A conveyor's junction box must keep out dust and splashes (IP54). This part is its back and both sides. Sizes are from the centre of the back's outer face.

- Frame: M6 threads 100 mm left and right, at heights −120 and 70.
- Separate roof and floor, 2 mm sheet, finish flush at heights ±155 and bring their own front rims.
- Door: 310 mm square, inner face at depth 170. Its foam ring, 6 mm thick, lies 130 to 141 mm from the centre and needs 2 mm of squeeze.
- Hinge feet stand on the left front edge, 140 to 151 mm out. A latch cam hooks behind the right one at depth 150, reaching 147 mm out.
- Cable glands, height/depth. Left, M12: 94, 68, 42, −34, −66 at 100; 42, 16, −10, −36 at 60. Left, M20: 12/100, −108/80. Right, M20: −38/101, and a blanking plug at −8/40.
- 200 a year.

Back and sides come from one blank of 2 mm DC01 with six bends, so the box has welded seams only at roof and floor. The sheet is laser cut with all its holes, then folded from the outer edges inward.

Each side turns in at depth 152 to form a lip, then forward again as a 14 mm collar. The collar's edge reaches depth 166, 4 mm from the door, and so presses 2 mm into the 6 mm foam. It stands 135 to 137 mm from the centre, near the middle of the foam ring.

The collar's outer face is 18 mm in from the side. That leaves room on the lip for the 11 mm hinge feet, and the latch cam hooks 12 mm behind it.

Beyond heights ±138.9 the collars are cut away to make room for the lips of roof and floor, whose own collars butt between those of the sides.

Gland holes are 12.2 and 20.2 mm, bolt holes 6.6 mm. Powder coat follows welding.

The model, in CadQuery:

```python
"""Box wrapper: x to the right, y up, z from the back toward the door."""

import cadquery as cq

SHEET = 2
SEAM_GAP = 0.1
COLLAR_IN, COLLAR_H = 18, 14
BOX = 310
BOX_DEEP = 152
BOX_BOLT_X, BOX_BOLT_UP = 100, (-120, 70)
HOME_GLAND, CELL_GLANDS = (94, 100), [(up, 100) for up in (-66, 42, -34, 68)]
LEAD_GLANDS = [(42 - 26 * k, 60) for k in range(4)]  # the row nearer the back
SMALL_GLANDS = [HOME_GLAND, *CELL_GLANDS, *LEAD_GLANDS]
LEFT_GLANDS, RIGHT_GLAND, RIGHT_BLANK = [(-108, 80), (12, 100)], (-38, 101), (-8, 40)
CLEARANCE = {3: 3.4, 4: 4.5, 6: 6.6, 8: 9, 10: 10.5}
ENTRY_HOLE = {d: d + 0.2 for d in (12, 20, 25)}  # for metric glands, EN 62444


def block(x, y, z):
    """A box between two values on each axis."""
    return (
        cq.Workplane("XY")
        .box(abs(x[1] - x[0]), abs(y[1] - y[0]), abs(z[1] - z[0]))
        .translate((sum(x) / 2, sum(y) / 2, sum(z) / 2))
    )


def drill(d, depth, points, plane="XY", x=0):
    return cq.Workplane(plane, origin=(x, 0, 0)).pushPoints(points).circle(d / 2).extrude(depth)


def bend(body, corners, radius):
    """Round the edges along Y at the given (x, z) corners, on both sides of the box."""
    edges = body.edges("|Y").filter(
        lambda e: any(
            abs(abs(e.Center().x) - x) < 0.01 and abs(e.Center().z - z) < 0.01 for x, z in corners
        )
    )
    return edges.fillet(radius)


def wrapper(size, deep, bolts, bolt_hole):
    """Back and sides, each side with its lip and the collar that meets the gasket."""
    h = size / 2
    collar = h - COLLAR_IN
    side = [(h, 0), (h, deep), (collar, deep), (collar, deep + COLLAR_H)]
    inside = [
        (h - SHEET, SHEET),
        (h - SHEET, deep - SHEET),
        (collar - SHEET, deep - SHEET),
        (collar - SHEET, deep + COLLAR_H),
    ]
    section = [(-x, z) for x, z in side[::-1]] + side + inside[::-1] + [(-x, z) for x, z in inside]
    body = cq.Workplane("XZ", origin=(0, h, 0)).polyline(section).close().extrude(size)
    body = bend(body, [inside[0], inside[1], side[2]], SHEET)
    body = bend(body, [side[0], side[1], inside[2]], 2 * SHEET)

    lip = h - COLLAR_IN + SHEET
    for s in (-1, 1):  # the collars and their bends run on to the lips of roof and floor, whose own collars butt against them
        body = body.cut(block((-lip, lip), (s * (lip - SEAM_GAP), s * h), (deep - 2 * SHEET, deep + COLLAR_H)))
    return body.cut(drill(bolt_hole, SHEET, bolts))


BOX_BOLTS = [(s * BOX_BOLT_X, up) for s in (-1, 1) for up in BOX_BOLT_UP]

shell = (
    wrapper(BOX, BOX_DEEP, BOX_BOLTS, CLEARANCE[6])
    .cut(drill(ENTRY_HOLE[12], SHEET, SMALL_GLANDS, "YZ", -BOX / 2))
    .cut(drill(ENTRY_HOLE[20], SHEET, LEFT_GLANDS, "YZ", -BOX / 2))
    .cut(drill(ENTRY_HOLE[20], -SHEET, [RIGHT_GLAND, RIGHT_BLANK], "YZ", BOX / 2))
)

result = shell
```
